- What it does: lets the wheel axle of a heavy caster tilt 3° each way, so that all its wheels touch the floor.
- Datum: on the pin's axis, midway between the leg's outer faces.
- Caster leg: bored 40 mm, its outer faces at ±72 mm, with a window between −46 and +46 mm.
- In the window, the axle's block turns on the pin in two bronze bushes, bored 40.1 mm, from 5 to 46 mm on each side. The 10 mm between them is free for grease.
- Wheels stand 41 mm to each side of the pin's centre line; nothing at its ends may reach that far.
- It goes in from one end, must not creep out, and is greased in place through an M10 × 1 nipple.
- 105 kN across the pin, with small slow swings. Dust, splash.
- Quantity: 120 a year.

The bushes load the pin inside the window and the leg holds it outside. Each half bends with 52.5 kN over about 34 mm, which is 1.79 kN m or 285 N/mm² on a 40 mm pin. That calls for 42CrMo4, tempered to 30 HRC. The pin is turned and its shank ground to 39.96 mm, to slide into the leg's bores. A grinding wheel can't cut a sharp corner, and the radius it leaves would hold the head off the leg. So the shank has a groove beside the head, 2.5 mm wide and 0.5 mm deep, turned with a nose radius of 0.4 mm at most. That radius ends 19.88 mm from the axis, inside the edge of the leg's bore at 20 mm; in a groove 0.3 mm deep it would reach 20.08 mm and touch.

One end has a head 54 mm across and 8 mm thick, well inside the 41 mm to the wheels. The other has an M16 thread, 28 mm deep, for a screw and a large washer. The shank ends 0.5 mm short of the leg's face, so the screw clamps the leg between head and washer and the pin can't creep or turn.

Grease enters at the head, runs down a 9 mm hole to the middle and leaves by a 5 mm cross hole between the bushes. Some 35 mm of solid steel separates that hole from the thread's.

The cross hole sits where the pin bends most. The load is upright, so the hole must point level, toward a wheel, where bending hardly strains it. Pointing up, it would raise the 285 N/mm² about threefold at its edge, to some 850, which is about where this steel yields, and the pin could crack. Once the pin is in, a plain round head wouldn't show where the hole points. So the head's face has a drill mark 3 mm across and 1 mm deep, 20 mm from the centre and in line with the hole; the pin is fitted and clamped with that mark level with its centre.

The part in build123d (millimetres):

```python
"""Sway pin. A screw and washer at -Z clamp its head to the leg; grease goes in at the head and comes out between the bushes."""

from build123d import *

LEAD_IN = 1
LEG_EYE = 72
SWAY_PIN, SWAY_HEAD, SWAY_TIP, SWAY_THREAD, SWAY_FIT = 40, (54, 8), 0.5 - LEG_EYE, 28, 0.04
SWAY_GROOVE = (2.5, 0.5)  # width, depth; lets the grinding wheel run out beside the head; nose radius 0.4 at most
SWAY_MARK = (3, 1, 20)  # diameter, depth, distance from the centre
PITCH = {3: 0.5, 4: 0.7, 5: 0.8, 6: 1, 8: 1.25, 10: 1.5, 12: 1.75, 14: 2, 16: 2, 20: 2.5}
X = Vector(1, 0, 0)
Z = Vector(0, 0, 1)


def half_section(*points):
    """A turned outline of (radius, z) points, to be revolved about Z."""
    with BuildSketch(Plane.XZ) as section:
        with BuildLine():
            Polyline(*points, close=True)
        make_face()
    return section.sketch


r, head, top = (SWAY_PIN - SWAY_FIT) / 2, SWAY_HEAD[0] / 2, LEG_EYE + SWAY_HEAD[1]
groove, floor = LEG_EYE - SWAY_GROOVE[0], r - SWAY_GROOVE[1]
with BuildPart() as pin:
    revolve(half_section((0, SWAY_TIP), (r - 2 * LEAD_IN, SWAY_TIP), (r, SWAY_TIP + 2 * LEAD_IN), (r, groove), (floor, groove), (floor, LEG_EYE), (head, LEG_EYE), (head, top - LEAD_IN), (head - LEAD_IN, top), (0, top)), Axis.Z)
    with Locations(Plane((0, 0, SWAY_TIP), z_dir=-Z)):
        Hole(16 / 2, SWAY_THREAD)
        Hole((16 - PITCH[16]) / 2, SWAY_THREAD + 2 * PITCH[16])
    with Locations((0, 0, top)):
        Hole(10 / 2, 10)
        Hole(9 / 2, top + 4)
    with Locations(Plane((r, 0, 0), z_dir=X)):
        Hole(5 / 2, r)
    with Locations((SWAY_MARK[2], 0, top)):  # shows where the cross hole points, which must be level
        Hole(SWAY_MARK[0] / 2, SWAY_MARK[1])

result = pin.part
```
